Pressing the stop button of a motor switch must pull its contact carrier the opposite way, off a holding magnet. A rocker between the two reverses the motion.

All positions are from the rocker's axis, which stands upright.

- Stop stem: 7.5 mm to the right. Its end moves inward from 4.1 mm in front of the axis to 1.2 mm behind it.
- Carrier: a fork 6 mm thick with a 2.8 mm slot, 6 mm to the left. The stem's stroke must bring it from 2 mm behind the axis to 2 mm in front.
- Bearings: 3.2 mm notches in two walls, each 1.5 mm thick and 25 mm apart inside. They are open to the rear, where tongues on the terminal base close them behind the axle and take its load.
- Room: a floor 5.5 mm in front; the carrier's crossbar 4 mm behind when the fork is forward.
- Load: normally about 29 N from the stem. If the contacts have welded, the full 100 N allowed on the button.
- Dry running, inside a closed case beside 400 V contacts, so insulating and self-extinguishing.
- Yearly need: 50,000.

The positions of stem and fork set the ratio: 7.5 / 6 = 1.25, so 5 mm at the stem gives the 4 mm at the fork. The arms are 7.9 and 6.3 mm long, because at either end of the swing they are tilted by 18 degrees and must still reach 7.5 and 6 mm. Both end in a 2.6 mm round, which can roll in the slot and under the stem as the angle changes.

With welded contacts the stem gives 100 N and the fork 125 N. Each arm is 8 mm wide and tapers from the pivot outward. Where the long arm leaves the hub it is about 2.7 mm thick and sees just under 60 MPa, which glass-filled PA6 carries. The V0 grade suits the place beside the contacts.

The axle is 3 mm thick and takes 225 N in all. A 5.4 mm hub fills the space between the walls except for 0.3 mm at each end, so only short stubs of the axle are left bare. Shear in them is 112 / 7.1 = 16 MPa. The hub itself bends between the walls: with the load spread over the 8 mm arms, its middle sees 112 x (13.25 - 2) = 1260 N mm, and 1260 / 15.5 = 81 MPa. That is the highest stress in the part. Glass-filled PA6 still carries it, but when moist it breaks at about 100 MPa, so there is little to spare.

It is injection moulded in one piece, parted through the axle.

The part in CadQuery (millimetres):

```python
"""Stop rocker, level in mid-swing. Its axis, upright in the switch, lies along Y here; x points right and z inward."""

from math import hypot
import cadquery as cq

BUTTON_X = 13.5
STROKE = 4
CASE_H = 28
CASE_WALL = 1.5
CARRIER_H = 6
PIVOT_X = 6
PIVOT_D = 3
ROCKER_END = 2.6
LEVERAGE = (BUTTON_X - PIVOT_X) / PIVOT_X
ROCKER_ARM = hypot(PIVOT_X, STROKE / 2)

long_arm = LEVERAGE * ROCKER_ARM  # under the stop button
rocker = (
    cq.Workplane("XZ")
    .polyline([(-ROCKER_ARM, -0.7), (0, -1.6), (long_arm, -0.7), (long_arm, 0.7), (0, 1.6), (-ROCKER_ARM, 0.7)])
    .close()
    .extrude(CARRIER_H / 2 + 1, both=True)
    .pushPoints([(-ROCKER_ARM, 0), (long_arm, 0)])
    .circle(ROCKER_END / 2)
    .extrude(CARRIER_H / 2 + 1, both=True)
    .moveTo(0, 0)
    .circle(PIVOT_D / 2 + 1.2)
    .extrude((CASE_H - 2 * CASE_WALL - 0.6) / 2, both=True)
    .moveTo(0, 0)
    .circle(PIVOT_D / 2)
    .extrude(CASE_H / 2, both=True)
)

result = rocker
```
